Closes an airboat's hull, keeps its radio dry and carries everything above. Datum: stern, centreline, base plane; mm.

- Hull rim: 1.4 thick, outside y ±81.6 at z 0, flared 3°; stem x 423 at z 34; transom x 9.6 at z 1.5, its top raked 13° aft.
- Level feet, z 20.5: motor stand x 52/76, y ±58; guard x 33/109, y ±74.4 and x 144, y ±35; rudder brackets x 19, y ±38.
- Wire clip: x 84, y −27, z 19.3.
- Push-frame clips, tilted 5°: x 304.8, y −64.5/48.5; x 334.7 and 354.6, y −8; z 36.5 to 40.9.
- Screws at all of these: for plastics, 2.2 × 9.5; 6.5 to 7.1 of each enters the deck.
- Lid (seal and lip centred at x 212): seal 101.8 × 72.8, lip 91.4 × 59.4, magnets 8 × 2 at 84.6 × 55.6.
- Radio room's rear wall: pushrod bellows, port 7, y −26.3, z 32.5; lead bung, port 14, y −8, z 31.5.
- Side steps: 2 mm pegs, 18 apart, x 240, z 31.5.
- Thrust 2.3 N, 78.5 above the feet. Spray; floats up to 0.6° bow down.
- 5,000 yearly.

Water must run off while the feet stay level. The cockpit is open astern, and its floor falls 1° aft, more than the boat trims by the bow at rest. Raised seats at z 20.5 carry the feet; the floor is still below them at the foremost one, at z 20.0.

It is one ABS injection moulding, 1.4 mm thick. The radio box is part of it, 104 × 75 mm with its top at z 43.5, so the only large opening is the 92 × 60 mm hatch.

Every screw enters a blind boss, 8 mm deep, so none leaks into the hull. The thrust's 0.18 N·m puts only 7.5 N on each pair of stand screws.

A 1.2 mm lip laps the inside of the hull's rim by 4 mm. Ribs every 48 mm inside the skirt stop the rim bowing out while the glue sets.

The ports, the peg holes and the tilted clip holes do not line up with the mould's pull. They are drilled in a jig, which saves slides.

CAD program (CadQuery, mm):

```python
"""Deck."""

from math import cos, radians, sin, tan
import cadquery as cq

SIDES = (-1, 1)  # starboard, port
DRAFT = 1
GLUE_PLAY = 0.2
TAP_D = 2.2
PILOT_D = 1.7
BOSS_D = 4.8
PILOT_DEPTH = 8
LENGTH, BEAM, WALL = 428, 175, 1.4
CORNER_R, RIM_R, RIM_DRAFT = 7, 3, 1.5
GUNWALE_Z, SHEER_X, SHEER_ANGLE, SHEER_R = 28, 222, 5, 400
SKIRT_Z, SKIRT_X, SKIRT_BOW_Z = 22, 240, 36.5
COCKPIT_END, COCKPIT_HALF, COCKPIT_DRAFT = 294, 78, 8
FLOOR_Z, FLOOR_FALL = 17.5, 1  # at the stern; the floor falls aft by more than the boat trims by the bow
SEAT_Z, WIRE_CLIP_Z = 20.5, 19.3  # level seats on the floor, for cage, stand and rudders and for the wire clip
SEAM_LAP, SEAM_LIP, SEAM_LEAD = 4, 1.2, 0.6  # the lip that is glued inside the hull's rim
SEAM_RIB_X, SEAM_RIB_T, SEAM_RIB_H = range(30, 415, 48), 1, 3  # ribs that hold the rim against the lip
BOX_X, BOX_L, BOX_W, BOX_BASE_Z, BOX_Z, BOX_R, BOX_DRAFT = 212, 104, 75, 19, 43.5, 3.5, 2
HATCH_L, HATCH_W, HATCH_CORNER, HATCH_LEAD = 92, 60, 14, 0.8
MAGNET_D, MAGNET_H, MAGNET_PITCH = 8, 2, (84.6, 55.6)  # 43 N in all, against 11 N of seal and 1.6 N of lid and pack
ROD_PORT_D, LEAD_PORT_D = 7, 14  # the motor's plug, 13 over its corners, passes the lead port
WIRE_PORT = (-8, 31.5)  # y, z
SPRUE_D, SPRUE_POINT = 3.8, (272, 0, WIRE_CLIP_Z - PILOT_DEPTH - 1)  # the sprue's stub under the floor
STEP_X = 240
STEP_Z = 31.5
STEP_PEGS = 18
PEG_D = 2
STRAKE_H = 1.5
HULL_HALF, HULL_FLARE, CHINE_R = 81.6, 3, 4
TRANSOM_X, TRANSOM_RAKE = 9.6, 13
STEM_X, STEM_Z = 423, 34
RAKE_X = 360  # where the hull's flat bottom begins to curve up to the stem
HOOP_R = 78
HOOP_Z = 105
LEG_LEAN = 2.5
FRONT_HOOP_X, REAR_HOOP_X = 102, 40
ARCH_X = 137
ARCH_R = 35
CROSSBAR_X = 19
FOOT_W = 6.4
FOOT_REACH = 7
STAND_X = 64
STAND_L = 43
STAND_HALF = 47
STAND_FLANGE = 5.5
STAND_TOE = 68
STAND_SCREWS = (24, 116)
RUDDER_Y = 38
BRACKET_W = 7
TILLER = 11
ROD_Y = TILLER - RUDDER_Y
ROD_Z = 32.5
BELLOWS_Y = ROD_Y + 0.7  # the middle of the pushrod's sideways swing
TUBE_D = 4
GRILLE_X = 439
GRILLE_PITCH = 56.5
CLIP_L = 10
CLIP_T = 1.2
CLIP_REACH = 8
CLIP_PAD = 1.3
CLIP_AXIS = TUBE_D / 2 + CLIP_T
TUBE_LIFT = CLIP_PAD + CLIP_AXIS
CLIPS = ((-135, -GRILLE_PITCH), (-135, GRILLE_PITCH), (-105, 0), (-85, 0))
WIRE_CLIP = (84, -35)


def slope(angle):
    return tan(radians(angle))


def sheer_z(x):
    return GUNWALE_Z + max(x - SHEER_X, 0) * slope(SHEER_ANGLE)


def floor_z(x):
    return FLOOR_Z + x * slope(FLOOR_FALL)


def tilted(origin, angle):
    """A level plane that is tilted to rise towards the bow."""
    a = radians(angle)
    return cq.Plane(origin, (cos(a), 0, sin(a)), (-sin(a), 0, cos(a)))


FLOOR = tilted((0, 0, FLOOR_Z), FLOOR_FALL)
FRAME = tilted((GRILLE_X, 0, sheer_z(GRILLE_X) + TUBE_LIFT / cos(radians(SHEER_ANGLE))), SHEER_ANGLE)
CLIP_SCREWS = [FRAME.toWorldCoords((u, y - CLIP_REACH, -CLIP_AXIS)) for u, y in CLIPS]
LEG_Y = HOOP_R / cos(radians(LEG_LEAN)) - (HOOP_Z - SEAT_Z) * slope(LEG_LEAN)
CAGE_SCREWS = [(x, side * y) for x, y in ((REAR_HOOP_X - FOOT_REACH, LEG_Y), (FRONT_HOOP_X + FOOT_REACH, LEG_Y), (ARCH_X + FOOT_REACH, ARCH_R)) for side in SIDES]
STAND_POINTS = [(STAND_X + end * STAND_SCREWS[0] / 2, side * STAND_SCREWS[1] / 2) for end in SIDES for side in SIDES]
BRACKET_POINTS = [(CROSSBAR_X, side * RUDDER_Y) for side in SIDES]
WIRE_CLIP_SCREW = (WIRE_CLIP[0], WIRE_CLIP[1] + CLIP_REACH)
MAGNET_POINTS = [(BOX_X + end * MAGNET_PITCH[0] / 2, side * MAGNET_PITCH[1] / 2) for end in SIDES for side in SIDES]
STEP_Y = BOX_W / 2 - (STEP_Z - BOX_BASE_Z) * slope(BOX_DRAFT)


def rear_wall_x(z):
    return BOX_X - BOX_L / 2 + (z - BOX_BASE_Z) * slope(BOX_DRAFT)


def rod(a, b, d, end_d=None):
    """A round bar from a to b, tapered if it has an end diameter."""
    a, b = cq.Vector(a), cq.Vector(b)
    if end_d:
        return cq.Solid.makeCone(d / 2, end_d / 2, (b - a).Length, a, b - a)
    return cq.Solid.makeCylinder(d / 2, (b - a).Length, a, b - a)


def boss(x, y, root, tip, d=BOSS_D):
    """An upright drafted boss, d across at its tip."""
    return rod((x, y, root), (x, y, tip), d + 2 * abs(tip - root) * slope(DRAFT), d)


def pilot(x, y, mouth, floor):
    """A cored hole for a screw that cuts its own thread, with a lead-in."""
    way = 1 if floor > mouth else -1
    return rod((x, y, mouth), (x, y, floor), PILOT_D).fuse(rod((x, y, mouth), (x, y, mouth + way * 0.3), PILOT_D + 0.6, PILOT_D))


def rounded(length, width, r):
    """A rectangle with rounded corners."""
    return cq.Sketch().rect(length, width).vertices().fillet(r)


def is_knee(edge):
    """Whether an edge runs across the boat where the sheer bends."""
    return abs(edge.Center().y) < 1 and abs(edge.Center().x - SHEER_X) < LENGTH / 4


def below_sheer(inset):
    end, z = LENGTH + 60, GUNWALE_Z - inset
    bend = SHEER_R * slope(SHEER_ANGLE / 2)
    a = radians(SHEER_ANGLE)
    return (
        cq.Workplane("XZ", origin=(0, BEAM, 0))
        .moveTo(-60, -40)
        .lineTo(-60, z)
        .lineTo(SHEER_X - bend, z)
        .tangentArcPoint((SHEER_X + bend * cos(a), z + bend * sin(a)), relative=False)
        .lineTo(end, sheer_z(end) - inset)
        .lineTo(end, -40)
        .close()
        .extrude(2 * BEAM)
    )


def cockpit(grow):
    """The well in the deck. It is open at the stern, where it drains."""
    length, width, r, height = COCKPIT_END + 80, 2 * (COCKPIT_HALF + grow), 7 + grow, 40
    spread = height * slope(COCKPIT_DRAFT)
    middle = FLOOR.toWorldCoords((COCKPIT_END + grow - length / 2, 0, -grow))
    brim = rounded(length + 2 * spread, width + 2 * spread, r + spread)
    return (
        cq.Workplane(cq.Plane(middle, FLOOR.xDir, FLOOR.zDir))
        .placeSketch(rounded(length, width, r), brim.moved(cq.Location((0, 0, height))))
        .loft()
        .faces("<Z")
        .edges()
        .fillet(1 + grow)
    )


def deck_body(inset):
    """The deck's outside, or with the wall as inset the room under it."""
    below = 12
    half = BEAM / 2 + below * slope(RIM_DRAFT) - inset
    body = (
        cq.Workplane("XY", origin=(LENGTH / 2, 0, SKIRT_Z - below))
        .placeSketch(rounded(LENGTH - BEAM + 2 * half, 2 * half, CORNER_R - inset))
        .extrude(50, taper=RIM_DRAFT)
        .intersect(below_sheer(inset))
        .edges()
        .filter(lambda edge: edge.BoundingBox().zmin > SKIRT_Z and not is_knee(edge))
        .fillet(RIM_R - inset)
        .cut(cockpit(inset))
    )
    box = (
        cq.Workplane("XY", origin=(BOX_X, 0, BOX_BASE_Z - inset))
        .placeSketch(rounded(BOX_L - 2 * inset, BOX_W - 2 * inset, BOX_R - inset))
        .extrude(BOX_Z - BOX_BASE_Z, taper=BOX_DRAFT)
    )
    body = body.union(box)
    # a plinth under each foot of the motor stand
    toe, heel = STAND_TOE + 1, STAND_HALF - STAND_FLANGE - 1
    for side in SIDES:
        plinth = (
            cq.Workplane("XY", origin=(STAND_X, side * (toe + heel) / 2, FLOOR_Z - inset))
            .placeSketch(rounded(STAND_L + 2 - 2 * inset, toe - heel - 2 * inset, 4 - inset))
            .extrude(SEAT_Z - FLOOR_Z, taper=COCKPIT_DRAFT)
        )
        body = body.union(plinth)
    return body


def below_skirt():
    end = LENGTH + 60
    rise = (SKIRT_BOW_Z - SKIRT_Z) / (LENGTH - SKIRT_X)
    return (
        cq.Workplane("XZ", origin=(0, BEAM, 0))
        .polyline([(-60, -40), (end, -40), (end, SKIRT_Z + rise * (end - SKIRT_X)), (SKIRT_X, SKIRT_Z), (-60, SKIRT_Z)])
        .close()
        .extrude(2 * BEAM)
        .cut(cockpit(WALL))
    )


def deck_holes():
    """Holes that are drilled after moulding: mouth, direction, diameter, depth."""
    a = radians(BOX_DRAFT)
    holes = [
        (cq.Vector(rear_wall_x(ROD_Z), BELLOWS_Y, ROD_Z), cq.Vector(1, 0, 0), ROD_PORT_D, 4),
        (cq.Vector(rear_wall_x(WIRE_PORT[1]), *WIRE_PORT), cq.Vector(cos(a), 0, -sin(a)), LEAD_PORT_D, 6),
    ]
    holes += [(cq.Vector(STEP_X + end * STEP_PEGS / 2, side * STEP_Y, STEP_Z), cq.Vector(0, -side, 0), PEG_D + GLUE_PLAY, 3) for end in SIDES for side in SIDES]
    holes += [(place, FRAME.zDir * -1, PILOT_D, PILOT_DEPTH) for place in CLIP_SCREWS]
    return holes


def rim_y(x):
    return HULL_HALF + (sheer_z(x) - WALL) * slope(HULL_FLARE)


def seam_lip():
    """Hangs under the deck all round, and is glued inside the hull's rim like a tapered plug."""
    # The hull's flare gives it its draft and draws it tight as it goes in
    inset, low = WALL + GLUE_PLAY / 2, floor_z(TRANSOM_X) - WALL - SEAM_LAP
    hull = hull_body(inset)
    aft = cq.Plane((TRANSOM_X + 0.5, 0, low), (0, 1, 0), (-1, 0, slope(DRAFT)))
    transom = (
        hull.cut(cq.Workplane("XY", origin=(0, 0, low)).rect(3 * LENGTH, 2 * BEAM).extrude(-BEAM))
        .faces("<Z")
        .edges()
        .chamfer(SEAM_LEAD)
        .intersect(cq.Workplane(aft).rect(2 * BEAM, 2 * BEAM).extrude(BEAM))
    )
    ends = [(x, rim_y(x) - inset - SEAM_LIP - 0.1) for x in (COCKPIT_END - 1, STEM_X - inset - SEAM_LIP + 0.4)]
    corners = [*[(x, -y) for x, y in ends], *ends[::-1]]
    room = (
        cq.Workplane("XY", origin=(0, 0, SKIRT_Z))
        .placeSketch(cq.Sketch().polygon([*corners, corners[0]]).vertices().fillet(SEAM_LIP))
        .extrude(BOX_Z, taper=DRAFT / 2)
    )
    return (
        hull.cut(below_sheer(WALL + SEAM_LAP))
        .faces()
        .filter(lambda face: face.normalAt().z < -0.9)
        .edges()
        .filter(lambda edge: not is_knee(edge))
        .chamfer(SEAM_LEAD)
        .union(transom)
        .intersect(below_sheer(WALL / 2))
        .cut(cockpit(WALL / 2))
        .cut(room)
    )


def seam_ribs():
    """They stand between skirt and hull, lead the rim in and keep it from bowing out while the glue sets."""
    ribs = cq.Workplane()
    for x in SEAM_RIB_X:
        inner, outer, top = rim_y(x) + GLUE_PLAY / 2, BEAM / 2 - WALL, sheer_z(x) - WALL
        outline = [(inner, top + 0.3), (inner, top - SEAM_RIB_H / 2), (inner + SEAM_RIB_H / 2, top - SEAM_RIB_H), (outer + 0.2, top - SEAM_RIB_H), (outer + 0.2, top - 0.6), (outer - 1, top + 0.3)]
        for side in SIDES:
            rib = cq.Workplane("YZ", origin=(x - SEAM_RIB_T / 2, 0, 0)).polyline([(side * y, z) for y, z in outline]).close().extrude(SEAM_RIB_T)
            ribs.add(rib)
    return ribs


def floor_seats():
    """Level pads on the sloping floor, each as x, y, length, width and height."""
    hoops = [(x, side * (LEG_Y + 0.7), FOOT_REACH + FOOT_W, FOOT_W + 1.4, SEAT_Z) for x in (REAR_HOOP_X - FOOT_REACH / 2, FRONT_HOOP_X + FOOT_REACH / 2) for side in SIDES]
    arch = [(ARCH_X + FOOT_REACH / 2, side * ARCH_R, FOOT_REACH + FOOT_W, FOOT_W, SEAT_Z) for side in SIDES]
    brackets = [(x + 1, y, BRACKET_W + 2, BRACKET_W, SEAT_Z) for x, y in BRACKET_POINTS]
    return [*hoops, *arch, *brackets, (WIRE_CLIP[0], WIRE_CLIP[1] + CLIP_REACH / 2, CLIP_L, 2 * CLIP_REACH, WIRE_CLIP_Z)]


def deck_moulding():
    screws = [*[(x, y, SEAT_Z) for x, y in (*CAGE_SCREWS, *STAND_POINTS, *BRACKET_POINTS)], (*WIRE_CLIP_SCREW, WIRE_CLIP_Z)]
    part = deck_body(0).cut(deck_body(WALL)).cut(below_skirt()).union(seam_lip()).union(seam_ribs())
    for x, y, length, width, z in floor_seats():
        root = floor_z(x) - WALL / 2
        spread = (z - root) * slope(2 * DRAFT)
        seat = (
            cq.Workplane("XY", origin=(x, y, root))
            .placeSketch(rounded(length + 2 * spread, width + 2 * spread, 1 + spread))
            .extrude(z - root, taper=2 * DRAFT)
        )
        part = part.union(seat)
    # blind screw bosses keep the deck tight
    bosses = [boss(x, y, z - WALL / 2, z - PILOT_DEPTH - 1) for x, y, z in screws]
    for place in CLIP_SCREWS:
        x, y, z = (place - FRAME.zDir * (PILOT_DEPTH * 0.7)).toTuple()
        bosses.append(boss(x, y, sheer_z(x) - WALL / 2, place.z - PILOT_DEPTH - WALL, 2 * TAP_D))
    bosses.append(boss(*SPRUE_POINT[:2], floor_z(SPRUE_POINT[0]) - WALL / 2, SPRUE_POINT[2], SPRUE_D))
    bosses += [boss(x, y, BOX_Z - 0.5, BOX_Z - MAGNET_H - 1.2, MAGNET_D + 2.4) for x, y in MAGNET_POINTS]
    part = part.union(cq.Workplane().add(bosses))
    # stops that clock the lower rudder brackets
    stops = (
        cq.Workplane("XY", origin=(0, 0, SEAT_Z))
        .pushPoints([(x + BRACKET_W / 2 + 0.7, y) for x, y in BRACKET_POINTS])
        .box(1.2, BRACKET_W - 2, 1.5, centered=(True, True, False))
    )
    part = part.union(stops)
    # pads under the frame's clips
    for place in CLIP_SCREWS:
        foot = place + cq.Vector(0, CLIP_REACH / 2 - 1, 0) - FRAME.zDir * (CLIP_PAD + 0.3)
        pad = (
            cq.Workplane(cq.Plane(foot, FRAME.xDir, FRAME.zDir))
            .placeSketch(rounded(CLIP_L + 1.5, 2 * CLIP_REACH + 1.5, 2))
            .extrude(CLIP_PAD + 0.3, taper=12)
        )
        part = part.union(pad)
    part = part.cut(cq.Workplane().add([pilot(x, y, z, z - PILOT_DEPTH) for x, y, z in screws]))
    hatch = (
        cq.Workplane("XY", origin=(BOX_X, 0, BOX_Z))
        .placeSketch(cq.Sketch().rect(HATCH_L, HATCH_W).vertices().chamfer(HATCH_CORNER))
        .extrude(-WALL - 0.1)
    )
    around_hatch = cq.selectors.BoxSelector(
        (BOX_X - HATCH_L / 2 - 1, -HATCH_W / 2 - 1, BOX_Z - 1),
        (BOX_X + HATCH_L / 2 + 1, HATCH_W / 2 + 1, BOX_Z + 1),
    )
    part = part.cut(hatch).faces("|Z").faces(">Z").edges(around_hatch).chamfer(HATCH_LEAD)
    magnets = cq.Workplane("XY", origin=(0, 0, BOX_Z)).pushPoints(MAGNET_POINTS).circle((MAGNET_D + GLUE_PLAY) / 2).extrude(-MAGNET_H)
    return part.cut(magnets)


def hull_body(inset):
    """The hull's outside, or with the wall as inset the room in it; both run on above the rim."""
    bottom, top = STRAKE_H + inset, 60
    heel, stem = (TRANSOM_X + inset * 0.8, bottom), (STEM_X - inset, STEM_Z + inset * 0.6)
    half = HULL_HALF - inset
    flared = half + 70 * slope(HULL_FLARE)
    section = (
        cq.Workplane("YZ", origin=(-20, 0, 0))
        .polyline([(-half, 0), (half, 0), (flared, 70), (-flared, 70)])
        .close()
        .extrude(LENGTH + 40)
    )
    return (
        cq.Workplane("XZ", origin=(0, BEAM, 0))
        .moveTo(*heel)
        .lineTo(RAKE_X, bottom)
        .tangentArcPoint(stem, relative=False)
        .lineTo(stem[0] + (top - stem[1]) * slope(HULL_FLARE), top)
        .lineTo(heel[0] - (top - bottom) * slope(TRANSOM_RAKE), top)
        .close()
        .extrude(2 * BEAM)
        .edges("|Y")
        .filter(lambda e: e.Center().z < top - 1 and abs(e.Center().x - RAKE_X) > 1)
        .fillet(CHINE_R + 1 - inset)
        .intersect(section)
        .edges()
        .filter(lambda e: abs(e.Center().y) > half - 1 and e.Center().z < top - 1)
        .fillet(CHINE_R - inset)
    )


drills = [rod(at - way, at + way * depth, d) for at, way, d, depth in deck_holes()]

result = deck_moulding().cut(cq.Workplane().add(drills))
```
